- Left half of a hand-held pipette filler's housing: handle and head bowl, seam at y = 0. Points are (x rearward, z up) from the sole.
- Handle within 55 mm deep, 36 mm across.
- Frame's underside, where the shell's top edge ends: an arc of 385.5 mm radius about (-182.5, -210.9).
- 2.2 mm case screws: (4.5, 7.4), (9.7, 74.7), (-7.3, 122.9), (30.8, 100.0); the last two hold 2.4 mm frame lugs.
- Nose axis through (-62, 160), tilted 18°. The 35.6 mm connector and the frame leave 1.5 mm between them at their screw, y = -10.5, to tie in the shell. Load: 20 N upward.
- 16 mm buttons, faces at (-35.3, 76.7), (-30.3, 100.3), slide 10 mm rearward, 18° down; tabs stop them.
- Valve plate: 48.5 mm behind the lower face.
- Switches, 2 mm holes 6.5 mm apart: (-8.0, 47.1), (4.9, 109.6).
- Pump, 19 mm wide at its plates, 23.5 mm at its motor, leaning 10° rearward: (8, 15.5). Socket: (17.5, 1). Wheel journal, 2.8 mm: (48.5, 95.9).
- Ethanol wipes; 30,000 yearly.

About ten things have to be held in place inside a curved handle. At 30,000 a year, one injection moulding in ABS can do that with ribs and pegs, so the shell needs no separate brackets.

- **Wall:** 2.2 mm, but the last 3 mm of the bowl's lower edge taper to about 0.8 mm to clear the connector. Most ribs are 1.1 mm thick at the free edge and, with 0.6° of draft a side, up to about 1.4 mm at the wall, to limit sink marks outside.
- **Seam:** a lip 1.2 mm high runs along handle and neck and lines up the two halves. The screws cut into 4.8 mm bosses, which start 1.2 mm back from the seam at the frame's lugs.
- **Head:** an ear, 9 x 1.5 mm, fills the gap between connector and frame. If the two shells' ears took the whole 20 N, each would carry 10 N at 8.6 mm from the wall. With 9.2 x 1.6 mm at the root that is about 22 MPa, roughly half of ABS's strength.
- **Controls:** ribs beside each button stop its tab and keep it from turning. Pegs of 1.8 mm pass through the switches, so they can be laid in before closing.

CAD program (FreeCAD, mm):

```python
"""Left shell."""

import math
import FreeCAD as App
import Part
from FreeCAD import Vector

X, Y, Z = Vector(1, 0, 0), Vector(0, 1, 0), Vector(0, 0, 1)


def pos(x, y, z):
    return App.Placement(Vector(x, y, z), App.Rotation())


def rot(axis, angle):
    return App.Placement(Vector(0, 0, 0), App.Rotation(axis, angle))


def put(place, shape):
    return shape.transformed(place.toMatrix())


DRAFT = 0.6
BALL_R, NOSE_TILT, BOWL_END, BOWL_BORE = 22, 18, -11.3, 36.1
HEAD = pos(-62, 0, 160) * rot(Y, NOSE_TILT)
ARC_R = 390
RIM_BOTTOM = -4.5


def on_rim(s, h=0):
    return HEAD * pos(0, 0, -ARC_R) * rot(Y, math.degrees(s / ARC_R)) * pos(0, 0, ARC_R + h)


GRIP = [(-24.5, -1, 25.3, -1, 16, 0, 2.35, 0), (-23.5, 31.5, 26.2, 29, 15.2, 0.04, 2.25, 0),
        (-20.3, 63.5, 26.5, 54, 14.3, 0.08, 2.15, 0), (-17, 93, 26.3, 71.5, 13.9, 0.1, 2.1, 0),
        (-13.5, 114, 25, 82, 13.7, 0.08, 2.1, 0), (-15.5, 124.5, 34, 91.5, 14.7, 0.08, 2.1, 1),
        (-31, 138.3, 47, 93.3, 17.3, 0.17, 2.2, 3), (-66, 154, 53.5, 91.6, 19.4, 0.25, 2.4, 6),
        (-67.5, 159, 56.2, 94.6, 20.4, 0.26, 2.45, 6.5)]
WALL, RIB, LIP_HIGH, SOLE_ROUND = 2.2, 1.1, 1.2, 1
HEEL = pos(22, 0, 0) * rot(Y, 34)
LIP_RUNS = [(-37, -13, 7, 58), (13, 37, 8, 84), (-44, -5, 106, 150)]  # from x, to x, from z, to z
BOSS_D = 4.8
PILOT_D = 1.75
SCREW_CLEAR = 2.5
LUG_THICK = 2.4
LUGS = [on_rim(66, -13), on_rim(112, -13)]
EAR_WIDE, EAR_THICK, EAR_Y = 9, 1.5, 7.6  # the head screws pass through an ear of each shell
TAIL = on_rim(118)
WHEEL_X = 11
WHEEL_Z = -4.4
SPINDLE_D = 2.8
JOURNAL_LONG = 1.7
HEAD_SCREW_Y = 10.5
BUTTON_HOLE = 16.5
BUTTON_PITCH = 24
STAGGER = 2.5
VALVE = HEAD * pos(51.1, 0, -71)
FILL = pos(-STAGGER, 0, BUTTON_PITCH) * rot(Y, 90)
DRAIN = rot(Y, 90) * rot(Z, 180)
STROKE = 10
BUTTON_LONG = 24.2
TAB_WIDE, TAB_THICK, TAB_R = 6, 1.6, 10.6
BARREL_D = 8.6
VALVE_END = 55
PLATE_THICK = 4
LID_THICK = 1.6
BLOCK_END = VALVE_END - STAGGER
SWITCH_SIZE = (12.8, 6.5, 5.8)
SWITCH_HOLE_X = 3.25
SWITCH_OFFSET = 19.7  # the button leaves the roller between its switching point and its stop
SWITCHES = [VALVE * valve * pos(-SWITCH_OFFSET, 0, along) * rot(Y, 90) * rot(X, 90)
            for valve, along in ((FILL, 30.6), (DRAIN, 35.1))]  # the drain switch closes later
PUMP = pos(8, 0, 15.5) * rot(Y, 10) * App.Placement(
    Vector(0, 0, 0), App.Rotation(Vector(0, -1, 0), Vector(0, 0, 1), Vector(-1, 0, 0)))
MOTOR_FLATS = 15.1
STACK = (19, 22)
DIAPHRAGM_SEAT = 1
CHAMBER_THICK = 4.8
COVER_THICK = 2
BRACKET_Z = MOTOR_FLATS / 2
DIAPHRAGM_Z = BRACKET_Z + 6
CHAMBER_Z = DIAPHRAGM_Z + DIAPHRAGM_SEAT
PORT_COVER_Z = CHAMBER_Z + CHAMBER_THICK
FOAM = (16, 9, 2)
SOCKET = pos(17.5, 0, 1)  # behind the sweep of the pump rod's eye
SOCKET_SIZE = (6.4, 6.5, 11.5)
PLUG_HOLE = 4.6
CASE_SCREWS = [pos(4.5, 0, 7.4), VALVE * pos(43.5, 0, BUTTON_PITCH / 2), *LUGS]


def egg(turn, skew, fullness):
    """A point (along, across) of a unit egg-shaped outline."""
    c, s = math.cos(turn), math.sin(turn)
    r = (abs(c) ** fullness + abs(s) ** fullness) ** (-1 / fullness)
    return c * r, s * r * (1 + skew * c * r)


def grip_point(rise, around):
    """The left half of the grip's skin: the guide sections blended as a cubic B-spline."""
    beyond = lambda a, b: [2 * p - q for p, q in zip(a, b)]
    rows = [beyond(GRIP[0], GRIP[1]), *GRIP, beyond(GRIP[-1], GRIP[-2])]
    k = min(int(rise * (len(GRIP) - 1)), len(GRIP) - 2)
    f = rise * (len(GRIP) - 1) - k
    shares = ((1 - f) ** 3, 3 * f**3 - 6 * f**2 + 4, -3 * f**3 + 3 * f**2 + 3 * f + 1, f**3)
    x0, z0, x1, z1, half, skew, fullness, bow = (
        sum(w * v for w, v in zip(shares, column)) / 6 for column in zip(*rows[k:k + 4]))
    along, across = egg(math.pi * (1.1 * around - 0.05), skew, fullness)
    chord = Vector(x1 - x0, 0, z1 - z0)
    out = chord.cross(Y).normalize()
    return Vector(x0, -half * across, z0) + chord * ((along + 1) / 2) + out * (bow * (1 - along**2))


def inside_skin(stock, point, depth, seed):
    """What lies on the seed's side of a skin, `depth` under it."""
    def sunk(a, b):
        p = point(a, b)
        normal = (point(a + 1e-4, b) - p).cross(point(a, b + 1e-4) - p).normalize()
        return p + normal * depth

    skin = Part.BSplineSurface()
    skin.approximate(Points=[[sunk(i / 48, j / 36) for j in range(37)] for i in range(49)],
                     DegMin=1, DegMax=3, Continuity=2, Tolerance=0.02, ParamType="ChordLength")
    pieces, _ = stock.generalFuse([skin.toShape()])
    return next(s for s in pieces.Solids if s.isInside(seed, 1e-6, False))


def slab(x0, x1, y0, y1, z0, z1):
    return Part.makeBox(x1 - x0, y1 - y0, z1 - z0, Vector(x0, y0, z0))


def under(h):
    """All that lies under the rim's arc at height h."""
    return put(HEAD, Part.makeCylinder(ARC_R + h, 160, Vector(0, -80, -ARC_R), Y))


def ball(depth):
    return put(HEAD * rot(Z, 170), Part.makeSphere(BALL_R - depth))


def grip_body(depth):
    """The left half of grip and head bowl, `depth` under the skin. Inner bodies run past the rim."""
    stock = put(rot(X, -DRAFT if depth else 0), slab(-100, 80, -30, 9, depth, 180))
    stock = stock.common(slab(-100, 80, -30, 0, -1, 180)).common(under(RIM_BOTTOM + (0.3 if depth else 0)))
    grip = inside_skin(stock, grip_point, -depth, Vector(0, -1, 50))
    return grip.fuse(ball(depth).common(stock)).removeSplitter()


MID_WALL = grip_body(WALL / 2)


def post(d, high, taper=DRAFT):
    """A drafted pin along z, d across at its foot."""
    return Part.makeCone(d / 2, d / 2 - high * math.tan(math.radians(taper)), high)


def pad(long, wide, high, taper=DRAFT):
    """A drafted block along z, long x wide at its foot."""
    def rectangle(a, b, z):
        return Part.makePolygon([Vector(x * a / 2, y * b / 2, z)
                                 for x, y in ((-1, -1), (1, -1), (1, 1), (-1, 1), (-1, -1))])

    less = 2 * high * math.tan(math.radians(taper))
    return Part.makeLoft([rectangle(long, wide, 0), rectangle(long - less, wide - less, high)], True, True)


def outward(place, y):
    """At a place, y off the seam, with z toward the left shell's wall."""
    return place * pos(0, -y, 0) * rot(X, 90)


def rib(place, x0, x1, z0, z1, y):
    """A rib from the left shell's wall to y off the seam, along x or z of a place."""
    return put(outward(place * pos((x0 + x1) / 2, 0, (z0 + z1) / 2), y),
               pad(abs(x1 - x0) or RIB, abs(z1 - z0) or RIB, 22, -DRAFT))


def rooted(features):
    """Ribs and bosses, ended inside the shell's wall."""
    return [s for feature in features for s in feature.common(MID_WALL).Solids]


def seam_strip(outer, inner):
    """Strips of the seam's face between two depths, for the lip."""
    face = lambda body: max((f for f in body.Faces if abs(f.CenterOfMass.y) < 1e-3), key=lambda f: f.Area)
    strip = face(outer).cut(face(inner))
    return [f for x0, x1, z0, z1 in LIP_RUNS for f in strip.common(slab(x0, x1, -1, 1, z0, z1)).Faces]


def boss_start(place):
    return LUG_THICK / 2 if place in LUGS else 0


def switch_posts(spread=0):
    return [App.Placement((switch * pos(side * (SWITCH_HOLE_X + spread), 0, 0)).Base, App.Rotation())
            for switch in SWITCHES for side in (1, -1)]


def ear():
    """The left shell's ear, which lies between connector and frame, in the head's axes."""
    return put(outward(pos(0, 0, RIM_BOTTOM), EAR_Y), pad(EAR_WIDE, 2 * EAR_THICK, 16, -DRAFT))


def ear_hole():
    """Upright, as the mould's slide draws it, and long enough for the slanted screw."""
    x, r = 0.6 / 2, (SCREW_CLEAR - 0.1) / 2
    outline = Part.Wire([
        Part.LineSegment(Vector(-x, -r, -2), Vector(x, -r, -2)).toShape(),
        Part.Arc(Vector(x, -r, -2), Vector(x + r, 0, -2), Vector(x, r, -2)).toShape(),
        Part.LineSegment(Vector(x, r, -2), Vector(-x, r, -2)).toShape(),
        Part.Arc(Vector(-x, r, -2), Vector(-x - r, 0, -2), Vector(-x, -r, -2)).toShape(),
    ])
    hole = Part.Face(outline).extrude(Vector(0, 0, 4))
    return hole.translated((HEAD * pos(0, -HEAD_SCREW_Y, RIM_BOTTOM - EAR_THICK / 2)).Base)


def half_shell():
    """What both shells share, drawn as the left one."""
    stack, high, half = PUMP * rot(Y, 90) * rot(X, -90), STACK[1] / 2 + 0.8, SWITCH_SIZE[2] / 2
    ribs = [rib(stack, -19, -9, -high, -high, 6), rib(stack, -19, -12, high, high, 7),  # fence round the pump
            rib(stack, 0.8 - BRACKET_Z, 0.8 - BRACKET_Z, -4, 3, 7),
            rib(stack, *[-PORT_COVER_Z - COVER_THICK - 0.8] * 2, -4, 4, 7.8),
            *[rib(stack, -18, -9, z, z, STACK[0] / 2 + 0.7 * FOAM[2]) for z in (-6, 0, 6)],  # press on the foam
            rib(SOCKET, -3.9, -3.9, 0, 9, 0.5), rib(SOCKET, 3.35, 12, 8, 8, 0),
            rib(SOCKET, -2, 12, 2.8, 2.8, SOCKET_SIZE[1] / 2 + 0.1),
            rib(SOCKET, -0.6, 1, SOCKET_SIZE[2] + 0.15, SOCKET_SIZE[2] + 5, 0),  # takes the plug's push on edge
            rib(TAIL, WHEEL_X - 3.5, WHEEL_X + 5, WHEEL_Z - JOURNAL_LONG, WHEEL_Z - 0.6, 0),  # the wheel's lower bearing
            *[put(outward(place, half), post(3.2, 20, -DRAFT)) for place in switch_posts(0.6)]]  # the hoses pass between these
    for valve, side in ((FILL, -1), (DRAIN, 1)):
        button, barrel = VALVE * pos(*valve.Base), VALVE * pos(0, 0, valve.Base.z)
        z = side * (TAB_R - 1)
        track = rib(button, 12, BUTTON_LONG + STROKE - 0.5, z, z, 0)  # stops the button's tab and keeps it from turning
        ribs += [track.cut(put(button, slab(BUTTON_LONG - TAB_THICK, 40, -TAB_WIDE / 2 - 0.25, 1, -20, 20))),
                 rib(barrel, *[BLOCK_END - PLATE_THICK - 0.7] * 2, -6, 6, 1.5).cut(
                     put(VALVE * valve, Part.makeCylinder(BARREL_D / 2 + 0.05, 60))),
                 rib(barrel, 42.5, 48, 0, 0, BARREL_D / 2 + 0.3),
                 rib(button, VALVE_END + LID_THICK + 0.1, 72, 0, 0, 0)]

    shell = grip_body(0)
    sole = min(shell.Faces, key=lambda f: f.CenterOfMass.z)
    shell = shell.makeFillet(SOLE_ROUND, [e for e in sole.Edges if e.CenterOfMass.y < -0.01])
    shell = shell.cut(grip_body(WALL))
    shell = shell.fuse(rooted([put(HEEL, slab(-WALL, 0, -20, 0, -5, 12))]))
    shell = shell.cut(put(HEEL, slab(0, 10, -20, 1, -5, 12)))
    bowl = Part.makeCylinder(BOWL_BORE / 2, -BOWL_END, Vector(0, 0, BOWL_END)).fuse(
        Part.makeCylinder(20.5, 30 + BOWL_END, Vector(0, 0, -30)))
    shell = shell.cut(put(HEAD, bowl))
    shell = shell.fuse(rooted([*ribs, put(HEAD, ear()).common(under(RIM_BOTTOM))]))
    shell = shell.cut(ear_hole())
    shell = shell.cut(put(TAIL * pos(WHEEL_X, 0, WHEEL_Z - JOURNAL_LONG - 0.2),
                          Part.makeCylinder(SPINDLE_D / 2 + 0.1, 3)))
    for valve in (FILL, DRAIN):
        shell = shell.cut(put(VALVE * valve, Part.makeCylinder(BUTTON_HOLE / 2, 30)))
    long, wide = SOCKET_SIZE[0] + 0.2, SOCKET_SIZE[1] + 0.2
    shell = shell.cut(put(SOCKET, slab(-long / 2, long / 2, -wide / 2, wide / 2, 0, 3)))
    return shell.cut(put(SOCKET, Part.makeCylinder(PLUG_HOLE / 2, 4, Vector(0, 0, -2))))


shell = half_shell()
shell = shell.fuse(rooted([put(outward(place, boss_start(place)), post(BOSS_D, 22, -DRAFT)) for place in CASE_SCREWS]))
shell = shell.cut([put(outward(place, 0), post(PILOT_D + 0.1, 10.5)) for place in CASE_SCREWS])
shell = shell.fuse([f.extrude(Vector(0, LIP_HIGH, 0)) for f in seam_strip(MID_WALL, grip_body(WALL - 0.15))])
shell = shell.fuse([put(outward(place, -2.6), post(1.8, SWITCH_SIZE[2], -DRAFT))
                    for place in switch_posts()])  # pegs through the switches

result = shell.removeSplitter()
Part.show(result)
```
